We need the spacer that carries the tool reducer at the front of a robot's wrist. Measure along the tool axis from the wrist centre.

Behind it, the wrist's flat face stands at 43 mm. In front, the reducer's flange, 64 mm across and 6 thick, seats at 62 mm; its 50 mm body passes back through your part into the wrist. A 64 mm ring lies on the flange, from 68 to 76.5 mm. Four M3 screws on a 56 mm circle, at 45° to the vertical, clamp the whole stack to the wrist. One 3 mm dowel stands 3 mm out of the wrist's face and one out of the reducer's flange, both 28 mm above the axis.

The load is 8 kg, 167 mm ahead of the wrist's face, so 13.1 N m of bending there, with 16 N m of peak torque. Provide a place for a home mark. Coolant sprays on it. Yearly need: 3,000.

Since the inside opens toward the front, a steel punch can form it and no sand core is needed. I cast it in A356 in a metal die and mill it from both ends.

The two faces stand 19 mm apart. Neither has a groove for a seal, so both get liquid gasket at assembly, all round the bore and the holes, to keep coolant out of the wrist. A 50 mm bore centres the reducer's body. In front of the seat, a recess of 64.4 mm, 10 deep, surrounds the reducer's flange and the first 4 mm of the ring, inside a wall that thins from 2.8 mm at the front to 2.6 mm at the seat.

The outside grows from a 62 mm neck to 70 mm at the front. The 3.4 mm screw holes run between bore and neck with little more than 1 mm of metal on either side; they are only clearance, and the screws press on the end faces. One 3.1 mm hole, reamed right through, takes both dowels. Lugs above and below reach 40 mm from the axis, and one carries the home mark.

CAD program (FreeCAD, mm):

```python
"""T housing."""

import math
import FreeCAD as App
import Part
from FreeCAD import Vector

DRAFT = 2.0
STOCK = 1.5
LEAD = 0.5
DOWEL_PLAY = 0.1  # the pilot centres a joint, and its dowel only clocks it
FORE = Vector(1, 0, 0)
ORIGIN = Vector()


def lean(depth, angle=DRAFT):
    return depth * math.tan(math.radians(angle))


def outline(circles, x, inset=0):
    """A wire at x that runs anticlockwise round circles (y, z, radius)."""
    turns = []
    for (ya, za, ra), (yb, zb, rb) in zip(circles, circles[1:] + circles[:1]):
        turns.append(math.atan2(zb - za, yb - ya) - math.acos((ra - rb) / math.hypot(yb - ya, zb - za)))
    arcs = []
    for k, (y, z, r) in enumerate(circles):
        start = turns[k - 1]
        sweep = (turns[k] - start) % (2 * math.pi)
        arcs.append([Vector(x, y + (r - inset) * math.cos(t), z + (r - inset) * math.sin(t))
                     for t in (start, start + sweep / 2, start + sweep)])
    edges = []
    for arc, following in zip(arcs, arcs[1:] + arcs[:1]):
        edges += [Part.Arc(*arc).toShape(), Part.LineSegment(arc[2], following[0]).toShape()]
    return Part.Wire(edges)


def turned(profile):
    """A solid of revolution about the x axis from corners (diameter, x)."""
    points = [Vector(x, 0, d / 2) for d, x in profile]
    return Part.Face(Part.makePolygon(points + points[:1])).revolve(ORIGIN, FORE, 360)


T_GEAR_FLANGE = 64
T_GEAR_BODY = 50
T_GEAR_CIRCLE = 56  # of the screws and the dowel
SCREW_CLEARANCE = 3.4
DOWEL_D = 3
WRIST_FACE = 43
BELL_NECK, BELL_D, BELL_FROM, BELL_END = (62, 48), 70, 56, 72
BELL_LUG = (9, 40)  # half width near its top, height from the axis
T_SEAT_X = 62
BELL_THICK = T_SEAT_X - WRIST_FACE


def through_hole(d, angle):
    """A hole on the circle of the screws, from the seat through the wall."""
    y = T_GEAR_CIRCLE / 2 * math.cos(math.radians(angle))
    z = T_GEAR_CIRCLE / 2 * math.sin(math.radians(angle))
    return Part.makeCylinder(d / 2, BELL_THICK + 0.8, Vector(WRIST_FACE - 0.6, y, z), FORE)


def bell_skin():
    """The T housing as cast, with a lug above and below; one carries the home mark."""
    end = BELL_END + STOCK
    skin = turned([(0, WRIST_FACE - 1), (BELL_NECK[0] - 0.4, WRIST_FACE - 1), BELL_NECK,
                   (BELL_D - 0.6, BELL_FROM), (BELL_D, end), (0, end)])
    skin = skin.makeFillet(4, [e for e in skin.Edges if isinstance(e.Curve, Part.Circle)
                               and BELL_NECK[1] - 1 < e.CenterOfMass.x < BELL_FROM + 1])

    corners = [(BELL_NECK[1] + 1, 25), (end, 25), (end, BELL_LUG[1]),
               (BELL_FROM + 3, BELL_LUG[1] - 0.5), (BELL_NECK[1] + 1, BELL_NECK[0] / 2 - 1)]
    points = [Vector(x, -30, z) for x, z in corners]
    side = Part.Face(Part.makePolygon(points + points[:1])).extrude(Vector(0, 60, 0))

    circles = [(0, 24, 17), (4, 34, BELL_LUG[0] - 2), (-4, 34, BELL_LUG[0] - 2)]
    slab = Part.makeLoft([outline(circles, end), outline(circles, WRIST_FACE, lean(end - WRIST_FACE))], True, True)
    lug = side.common(slab)
    return skin.fuse(lug).fuse(lug.rotated(ORIGIN, FORE, 180)).removeSplitter()


BELL_CUTS = [
    # front
    Part.makeBox(6, 76, 90, Vector(BELL_END, -38, -45)),
    # seat of the T gear
    Part.makeCylinder((T_GEAR_FLANGE + 0.4) / 2, BELL_END - T_SEAT_X + 0.2, Vector(T_SEAT_X, 0, 0), FORE),
    # pilot of the T gear, with a lead-in at its mouth
    turned([(0, WRIST_FACE - STOCK - 0.5), (T_GEAR_BODY, WRIST_FACE - STOCK - 0.5), (T_GEAR_BODY, T_SEAT_X - LEAD),
            (T_GEAR_BODY + 2 * (LEAD + 0.2), T_SEAT_X + 0.2), (0, T_SEAT_X + 0.2)]),
    # T gear screws
    *[through_hole(SCREW_CLEARANCE, angle) for angle in (45, 135, 225, 315)],
    # dowel
    through_hole(DOWEL_D + DOWEL_PLAY, 90),
    # back
    Part.makeBox(6, 70, 70, Vector(WRIST_FACE - 6, -35, -35)),
]

bell = bell_skin()
for feature in BELL_CUTS:
    bell = bell.cut(feature)

result = bell.removeSplitter()
Part.show(result)
```
